Every unit has three air cylinders, and each needs a closure that guides and seals its rod: 900 a year. Measure from the shoulder in the barrel on which it seats, outward along the rod.

- Barrel: 35 mm bore beyond the shoulder, open end at 6.8 mm. A groove for a DIN 472 circlip, 35 x 1.5, begins at 3.8 mm. Once seated, the circlip's lugs reach in to 26 mm diameter.
- Rod: 11.95 mm, chromed and polished, 300 mm/s.
- The next part stands 13.8 mm from the shoulder. On the gripping cylinder, two cheeks also stand against the barrel's open end, one on either side of the rod, with 20 mm between them.
- Air at 0.05 to 0.6 MPa inside. The piston's rubber bumper, 12.5 to 18 mm in diameter, lands on the inner face with 483 N at each full stroke.
- Dust must stay out, and no one will re-grease it.

Air and bumper push this piece outward. Air on the ring between bore and rod gives (35² − 12²) × π/4 × 0.6 = 509 N, which a 3.8 mm rim passes to the circlip. The rim is 34.92 mm in diameter, and its 2 mm wide groove squeezes a 1.5 mm O-ring by 20 %.

The rod needs more length than the rim offers. A boss of 19.8 mm diameter runs out to 11 mm, inside the circlip's lugs, between the cheeks with 0.1 mm on each side, and short of the next part. It holds a 5 mm long polymer bush in a 14 mm seat, then a lip seal with wiper in a groove of 16.5 x 4 mm. A 1 mm lip with a 12.5 mm hole keeps the bush from moving inward, and the seal sits behind it.

The gland is turned from 6061 bar. Pilot, bush seat and seal groove are cut in one chucking, so rod and barrel share one axis.

CAD program (CadQuery, mm):

```python
"""Gland."""

import cadquery as cq

BREAK = 0.3  # broken edges and small lead-ins
PILOT_PLAY = 0.08  # a spigot is this much under its bore
GLAND_SEAT_D = 35
STATIC_GROOVE_W = 2
STATIC_GROOVE_DEPTH = 1.2
GLAND_FLANGE, GLAND_L, GLAND_BOSS_D = 3.8, 11, 19.8
GLAND_RING_AT = GLAND_FLANGE / 2
GLAND_THROAT_D, GLAND_THROAT = 12.5, 1  # the bush is captive between this lip and the seal
ROD_BUSH_D = 14
ROD_BUSH_L = 5
ROD_SEAL_D, ROD_SEAL_W, ROD_SEAL_AT = 16.5, 4, GLAND_THROAT + ROD_BUSH_L  # groove for a type EM seal with wiper
ROD_D = 12


def turned(contour):
    """The half section of a turned piece, from (diameter, z), ready to revolve about z."""
    return cq.Workplane("XZ").polyline([(d / 2, z) for d, z in contour]).close()


def ring(inner, outer, z0, z1):
    """The half section of a ring or a groove."""
    return turned([(inner, z0), (outer, z0), (outer, z1), (inner, z1)])


def gland_outside():
    d = GLAND_SEAT_D - PILOT_PLAY
    return [(d - 2 * BREAK, 0), (d, BREAK), (d, GLAND_FLANGE), (GLAND_BOSS_D, GLAND_FLANGE),
            (GLAND_BOSS_D, GLAND_L - BREAK), (GLAND_BOSS_D - 2 * BREAK, GLAND_L)]


def gland_inside():
    return [(GLAND_THROAT_D, 0), (GLAND_THROAT_D, GLAND_THROAT), (ROD_BUSH_D, GLAND_THROAT), (ROD_BUSH_D, GLAND_L - BREAK), (ROD_BUSH_D + 2 * BREAK, GLAND_L)]


def static_groove(bore_d, at):
    """(floor diameter, from, to) of a static O-ring's groove."""
    return bore_d - 2 * STATIC_GROOVE_DEPTH, at - STATIC_GROOVE_W / 2, at + STATIC_GROOVE_W / 2


floor, z0, z1 = static_groove(GLAND_SEAT_D, GLAND_RING_AT)
gland = (
    turned(gland_outside() + gland_inside()[::-1])
    .revolve(360, (0, 0, 0), (0, 1, 0))
    .cut(ring(floor, GLAND_SEAT_D, z0, z1).revolve(360, (0, 0, 0), (0, 1, 0)))
    .cut(ring(ROD_D, ROD_SEAL_D, ROD_SEAL_AT, ROD_SEAL_AT + ROD_SEAL_W).revolve(360, (0, 0, 0), (0, 1, 0)))
)

result = gland
```
